- Covers the gap under a drone's wing between the fixed skin and the elevon, so that air does not leak through.
- Datum: the elevon's hinge line, 500 mm long.
- Fixed lower skin: ends 4 mm ahead of the line. The part can be attached to its outside.
- Elevon's lower skin: starts 7 mm behind the line.
- Hinge axis: near the top of the wing, up to 16 mm above the lower skin.
- Motion: ±20°, continuously in flight.
- Control horn: 2 mm thick, 150 mm from the inner end, passing down through the gap and swinging with the elevon.
- The servo has little torque to spare for friction or bending.
- Dry, dusty air, −5 to 40 °C.

The gap is 11 mm wide and changes all the time, because the hinge sits high. With the elevon fully up, its lower edge swings back to 7 cos 20° + 16 sin 20° = 12 mm behind the hinge line. The strip reaches 13 mm, so it still laps the edge. The edge also rises by about 3 mm there, and I accept the narrow leak this opens at full deflection. A flat strip would leak at every upward angle, as nothing lifts it. The drone cruises with its elevons 3° up, where the edge stands 7 sin 3° = 0.4 mm higher, on top of the 0.1 mm of clearance between a flat strip and the elevon. The strip is therefore curved.

It must follow the elevon downward without loading the servo. PET film 0.2 mm thick bends easily and springs back. Ahead of the hinge it reaches 11 mm, which leaves a 7 mm band to glue to the fixed skin; the rear part stays free, and slides on the elevon. Before gluing, this free part is heat-set to a radius of 70 mm, hollow side toward the wing, which lifts its free edge by 2 mm and closes the gap in cruise. At about 9° up, the elevon's skin above that edge has risen as far, 13 tan 9° = 2 mm, and the leak that I accept begins. With the elevon fully down, the free 17 mm then bends by about 7 mm. That takes some 5 N along the whole strip, or about 0.1 N m at the hinge, of the 1.2 N m that the servo can give there.

A slot 4 mm wide lets the 2 mm horn through. It runs from the rear edge to 1 mm ahead of the hinge line, because the horn swings forward as the elevon goes down. The laser cuts outline and slot together. Turned over before it is curved, the same strip fits the other wing.

The model, in OpenSCAD:

```openscad
// Wiper of the left wing, free, with its curve set. x runs outward from the elevon's inner end, y aft from the fixed skin's rear edge, so the hinge line lies at y = 4; z is up.

$fn = 720;

ROOT_CHORD = 440;
PANEL_SPAN = 780;
TIP_CHORD = 240;
SWEEP = 31.5;
WING_WALL = 0.5;
EDGE = 0.9;  // half the trailing edge's thickness
PARTING = 0.09;
CHORD_STEPS = [0, 0, 4, 13, 27, 43, 60, 76, 89, 98, 100];  // where the heights below stand, per cent of the chord
SECTION_BOTTOM = [1.2, 2.5, 3.8, 4.2, 4.0, 3.7, 3.1, 1.9, 0.7];  // per cent of the chord
FIT = 0.1;
HINGE_SHARE = 0.77;
ELEVON_END = 700;
ELEVON_L = 500;
UNDER_GAP = 7;
WEB_BACK = 4;
HORN_AT = 150;
WIPER = [11, 13, 0.2];  // ahead of the hinge, behind it, thickness
SET_R = 70;  // heat-set curve of the free part, which lifts its edge onto the elevon
SET_ANGLE = 15;

function unit(v) = v / norm(v);

function knot(i, spans) = min(max(i, 0), spans) / spans;

function blend(points, t, k, r, j) =
    r == 0 ? points[k + j] :
    let (
        spans = len(points) - 3,
        low = knot(k + j - 3, spans),
        high = knot(k + j + 1 - r, spans),
        p = blend(points, t, k, r - 1, j - 1),
        q = blend(points, t, k, r - 1, j)
    )
    p + (t - low) / (high - low) * (q - p);

// The point at t, 0 to 1, on the cubic B-spline that these control points steer.
function spline(points, t) =
    let (spans = len(points) - 3)
    blend(points, t, min(max(floor(t * spans), 0), spans - 1), 3, 3);

// Where the spline reaches this share of the chord, in per cent.
function solve(target, low = 0, high = 1, steps = 45) =
    let (mid = (low + high) / 2)
    steps == 0 ? mid :
    spline(CHORD_STEPS, mid) < target
        ? solve(target, mid, high, steps - 1)
        : solve(target, low, mid, steps - 1);

function chord(x) = ROOT_CHORD + (TIP_CHORD - ROOT_CHORD) * x / PANEL_SPAN;

function chord_y(x, share) = x * tan(SWEEP) + chord(x) * share;

function chord_sweep(share) = atan2(chord_y(PANEL_SPAN, share) - chord_y(0, share), PANEL_SPAN);

// A point of the lower skin, u running from the front to the back.
function skin(x, u) =
    let (
        heights = concat([0], SECTION_BOTTOM * chord(x) / 100, [EDGE]),
        p = spline([for (i = [0:len(CHORD_STEPS) - 1]) [CHORD_STEPS[i], heights[i]]], u)
    )
    [x, chord_y(x, p[0] / 100), -p[1]];

// z of the lower skin at x, y, or of a face that lies `wall` inside it.
function height(x, y, wall = 0) =
    let (
        u = solve(100 * (y - chord_y(x, 0)) / chord(x)),
        point = skin(x, u),
        inward = unit(cross(unit(skin(x + 0.01, u) - point), unit(skin(x, u + 1e-5) - point)))
    )
    point[2] + wall / inward[2];

HINGE_SWEEP = chord_sweep(HINGE_SHARE);
ELEVON_START = ELEVON_END - ELEVON_L * cos(HINGE_SWEEP);

// s along the hinge, t aft of it
function plan(s, t = 0) = [
    ELEVON_START + s * cos(HINGE_SWEEP) - t * sin(HINGE_SWEEP),
    chord_y(ELEVON_START, HINGE_SHARE) + s * sin(HINGE_SWEEP) + t * cos(HINGE_SWEEP)
];

// How far the trailing edge lies behind the hinge.
function trailing(s) =
    let (p = plan(s))
    (chord_y(p[0], 1) - p[1]) / (cos(HINGE_SWEEP) + sin(HINGE_SWEEP) * tan(chord_sweep(1)));

// A plane is its origin, x direction and normal.
function plane(origin, x_dir, z_dir) = [origin, unit(x_dir), unit(z_dir)];

function shifted(plane, distance) = [plane[0] + distance * plane[2], plane[1], plane[2]];

// The middle plane of the flat lower elevon skin.
function elevon_plane() =
    let (
        z = -(PARTING + WING_WALL / 2),
        a = concat(plan(0, trailing(0)), [z]),
        b = concat(plan(ELEVON_L, trailing(ELEVON_L)), [z]),
        p = plan(ELEVON_L / 2),
        c = [p[0], p[1], height(p[0], p[1], WING_WALL / 2)]
    )
    plane(a, b - a, cross(b - a, a - c));

ELEVON_SKIN = elevon_plane();

function on_plane(plane, p) =
    let (o = plane[0], n = plane[2])
    [p[0], p[1], o[2] - (n[0] * (p[0] - o[0]) + n[1] * (p[1] - o[1])) / n[2]];

function laid_on(plane, spots) =
    let (y_dir = cross(plane[2], plane[1]))
    [for (s = spots)
        let (v = on_plane(plane, plan(s[0], s[1])) - plane[0])
        [v * plane[1], v * y_dir]];

// A point of the panel's lower skin, by its place at the hinge.
function skin_point(s, t) =
    let (p = plan(s, t))
    [p[0], p[1], height(p[0], p[1])];

// The wiper bridges the gap from the wing's lower skin to the elevon's.
function wiper_plane() =
    let (
        a = skin_point(0, -WEB_BACK),
        b = skin_point(ELEVON_L, -WEB_BACK),
        c = on_plane(shifted(ELEVON_SKIN, -WING_WALL / 2), plan(0, UNDER_GAP))
    )
    shifted(plane(a, b - a, cross(b - a, c - a)), -FIT - WIPER[2] / 2);

ahead = WIPER[0];
behind = WIPER[1];
thickness = WIPER[2];

// for the laser
module outline() {
    polygon(laid_on(wiper_plane(), [
        [0, -ahead],
        [ELEVON_L, -ahead],
        [ELEVON_L, behind],
        [HORN_AT + 2, behind],
        [HORN_AT + 2, -1],
        [HORN_AT - 2, -1],
        [HORN_AT - 2, behind],
        [0, behind]
    ]));
}

function set_point(r, angle) = [r * sin(angle), SET_R - r * cos(angle)];

// flat where it is glued, curved up behind the fixed skin
module profile() {
    step = 360 / $fn;
    lower = [for (a = [0:step:SET_ANGLE]) set_point(SET_R + thickness / 2, a)];
    upper = [for (a = [SET_ANGLE:-step:0]) set_point(SET_R - thickness / 2, a)];
    polygon(concat(
        [[-ahead, -thickness / 2]],
        lower,
        upper,
        [[-ahead, thickness / 2]]
    ));
}

module wiper() {
    intersection() {
        rotate([90, 0, 90])
            linear_extrude(height = 2 * (ELEVON_L + 1), center = true)
                profile();
        linear_extrude(height = 10, center = true)
            outline();
    }
}

wiper();
```
